Along its axis, measured from a vice's lead screw, this part links a handwheel to a right-angle gearbox. The gearbox has a 16 mm hollow shaft, open from 29 to 67 mm, with a 5 mm cross pin at 56. A plain bearing of 20.06 bore supports the part from 225 to 246. The handwheel has a 16 mm bore in a hub from 258 to 286, and a 5 mm cross pin at 266. The operator may push with 200 N on the handle, 71 mm off the axis and about 333 along it. Grinding dust is about. Sixty a year.

The gearbox and the wheel both want 16 mm, the bearing 20. So the shaft is 15.98 mm at both ends and 20 between, from 68 to 258. The step at 258 gives the handwheel a face to sit against. The one at 68 stops 1 mm short of the gearbox, so the cross pin alone places the shaft there, and passes any push along the axis on to the gearbox. The shaft runs from 30 to 284, inside both hubs.

The weakest place is the cross hole under the wheel. There 200 N acts 67 mm away on a section modulus of about 189 mm³: 71 MPa. The torque, 200 x 0.071 = 14 N m, puts 14,200 / 16 = 890 N on each shear plane of a 5 mm pin, or 45 MPa. C45 takes both easily without hardening.

It is turned from bar at both ends. The two pin holes are drilled and reamed in the same direction.

CAD program (CadQuery, mm):

```python
"""Handwheel shaft."""

import cadquery as cq

LEAD_IN = 0.8
SCREW_END_D = 20
HANDWHEEL_Y = -250
HANDWHEEL_SHAFT_D = 16
GEARBOX = 90
GEARBOX_HUB = 22
CROSS_PIN = 5

SHAFT_FROM, SHAFT_PIN, WHEEL_AT = 30, GEARBOX / 2 + GEARBOX_HUB / 2, 8 - HANDWHEEL_Y
WHEEL_PIN, SHAFT_TO = WHEEL_AT + 8, WHEEL_AT + 26
COLLAR_FROM = GEARBOX / 2 + GEARBOX_HUB + 1

d = HANDWHEEL_SHAFT_D - 0.02
collar = (
    cq.Workplane("XY")
    .workplane(offset=COLLAR_FROM)
    .circle(SCREW_END_D / 2)
    .extrude(WHEEL_AT - COLLAR_FROM)
    .faces("<Z or >Z")
    .edges()
    .chamfer(0.5)
)
cross_pins = (
    cq.Workplane("XZ")
    .pushPoints([(0, SHAFT_PIN), (0, WHEEL_PIN)])
    .circle(CROSS_PIN / 2)
    .extrude(20, both=True)
)
shaft = (
    cq.Workplane("XY")
    .workplane(offset=SHAFT_FROM)
    .circle(d / 2)
    .extrude(SHAFT_TO - SHAFT_FROM)
    .faces("<Z or >Z")
    .edges()
    .chamfer(LEAD_IN)
    .union(collar)
    .cut(cross_pins)
)

result = shaft
```
